A two-high module cage sits in a window of a switch card's steel face. Under the cage a thin slit remains, which would leak noise from 25 Gbit/s signals. This part closes it electrically.

Datum: the cage's middle, the face's front (y = 0, rearward positive) and the underside of the cage floor (z = 0).

- The floor is stainless strip, 18.65 mm wide, and starts at y = -1.
- The face is 1 mm thick. The window is 20.1 mm wide and its sill lies at z = -0.35.
- The circuit board begins at y = 5, its top at z = 0.
- The face slides on from the front after the cage is fixed, and must not catch.
- Gaps between neighbouring contacts: 1 mm at most.
- 72,000 a year.

The part has to live between the sill and the board edge, 4 mm apart, and bridge a 0.35 mm slit. I use 0.1 mm stainless spring steel 301, made in a progressive die.

A flat band from y = 3.6 to 4.6 is spot-welded under the floor, just ahead of the board. Six fingers, 2.2 mm wide at 2.8 mm pitch, run forward from it, with 0.6 mm between them. Each is arched, with its crest at y = 0.8, over the sill. Free, the crest hangs about 0.59 mm down, so the sill squeezes it by 0.24 mm. After about 0.08 mm of that the raised tip meets the cage floor, and the finger goes on as a short arch held at both ends. The contact is firm but stiff, so its force and any lasting set must be measured on samples.

The tips rise again to about 0.1 mm above the sill, so the face rides up the fingers instead of hooking them.

The model, in FreeCAD:

```python
"""Floor EMI spring. Hangs under the cage's floor, ahead of the board, and bears on the window's sill."""

import FreeCAD as App
import Part
from FreeCAD import Vector

FINGER_T, FINGER_W, FINGER_PITCH, FINGER_R = 0.1, 2.2, 2.8, 0.5
FLOOR_FINGER_PATH, FLOOR_FINGER_BAND = [(4.6, 0), (3.2, 0), (0.8, 0.5), (-0.8, 0.15)], 3.6


def section(points, t):
    """The lower and upper corners of a sheet's section about its middle line, which runs towards -y."""
    runs = [(b - a).normalize() for a, b in zip(points, points[1:])]
    normals = [Vector(0, -d.z, d.y) for d in runs]
    # each corner lies on the mitre between the runs that meet there
    mitres = [
        (m + n) * (t / 2 / (1 + m.dot(n)))
        for m, n in zip(normals[:1] + normals, normals + normals[-1:])
    ]
    lower = [p + m for p, m in zip(points, mitres)]
    upper = [p - m for p, m in zip(points, mitres)]
    return lower, upper


def corner(shape, point):
    """Selects the edge across the finger at a corner of its section."""
    return min(shape.Edges, key=lambda edge: edge.CenterOfMass.distanceToPoint(point))


def finger_places(count):
    return [FINGER_PITCH * (i - (count - 1) / 2) for i in range(count)]


ROOF_FINGERS = 6

places, path = finger_places(ROOF_FINGERS), [Vector(0, y, -lift - FINGER_T / 2) for y, lift in FLOOR_FINGER_PATH]
lower, upper = section(path, FINGER_T)

profile = Part.Face(Part.makePolygon(lower + upper[::-1] + lower[:1]))
finger = profile.translated(Vector(-FINGER_W / 2, 0, 0)).extrude(Vector(FINGER_W, 0, 0))
# inside of the two bends, then outside
finger = finger.makeFillet(FINGER_R, [corner(finger, lower[1]), corner(finger, upper[2])])
finger = finger.makeFillet(FINGER_R + FINGER_T, [corner(finger, upper[1]), corner(finger, lower[2])])

band = Part.makeBox(
    places[-1] - places[0] + FINGER_W,
    path[0].y - FLOOR_FINGER_BAND,
    FINGER_T,
    Vector(places[0] - FINGER_W / 2, FLOOR_FINGER_BAND, -FINGER_T),
)
result = band.multiFuse([finger.translated(Vector(x, 0, 0)) for x in places]).removeSplitter()
Part.show(result)
```
